Water and dust must be kept out between a motor's power connector and the metal box it is screwed to, to IP54, at 0 to 40 °C and with some oil about. The connector's flange is 30.2 mm square. The box's rim is 31 mm square outside and 26 mm inside, with an 8 mm wide boss in each corner. Four M3 screws stand on a 23 mm square, each inside a metal collar 4.6 mm across and 1.5 mm high, on which the flange comes to rest. The connector's round back, 19 mm across, reaches 6 mm through the middle into the box, with the solder cups and wires behind it. The need is 12,000 seals a year.

Both faces are flat and the collars already fix the gap at 1.5 mm, so a flat seal cut from sheet is enough and needs only a cheap steel-rule die. Nitrile resists the oil.

I take 2 mm sheet of about 50 Shore A. It is squeezed by a quarter, and even thin sheet still gets 0.2 mm. The screws can't crush it, because the flange lands on the collars first.

The outline is 32.5 mm square, so it covers the whole flange. The opening is 26.3 mm, which leaves almost 2 mm of sealing width under the flange along each side. In the corners the rubber widens round 4.8 mm holes that slip over the collars, with at least 2.3 mm of material all round, so the sheet doesn't tear when it is cut or fitted. The screws lie within the rubber, so each hole is sealed from the inside as well.

The part in build123d (millimetres):

```python
"""Power gasket."""

import math
from build123d import *

ROOM_R = 1.4
GASKET_T = 2
POWER_GASKET = 32.5
GASKET_R = 2
GASKET_HOLE = 4.8
POWER_GASKET_ROOM = 26.3
POWER_GASKET_BOSS = 9.6
SHELL_14S = dict(flange=30.2, holes=23, thread=22.2, pitch=25.4 / 20, turns=6, neck=4, length=14.3, bore=17.3, rear=19)


def corners(x, y):
    return [(x, y), (-x, y), (-x, -y), (x, -y)]


POWER_HOLES = corners(SHELL_14S["holes"] / 2, SHELL_14S["holes"] / 2)


def cross_room(size, holes, boss):
    """A square room with a screw boss in each corner."""
    with BuildSketch() as room:
        Rectangle(size, size)
        with Locations(*[(x + math.copysign(boss / 2, x), y + math.copysign(boss / 2, y)) for x, y in holes]):
            RectangleRounded(2 * boss, 2 * boss, boss / 2, mode=Mode.SUBTRACT)
        fillet([v for v in room.vertices() if max(abs(v.X), abs(v.Y)) > size / 2 - 0.01], ROOM_R)
    return room.sketch


with BuildPart() as gasket:
    with BuildSketch():
        RectangleRounded(POWER_GASKET, POWER_GASKET, GASKET_R)
        add(cross_room(POWER_GASKET_ROOM, POWER_HOLES, POWER_GASKET_BOSS), mode=Mode.SUBTRACT)
        with Locations(*POWER_HOLES):
            Circle(GASKET_HOLE / 2, mode=Mode.SUBTRACT)
    extrude(amount=GASKET_T)

result = gasket.part
```
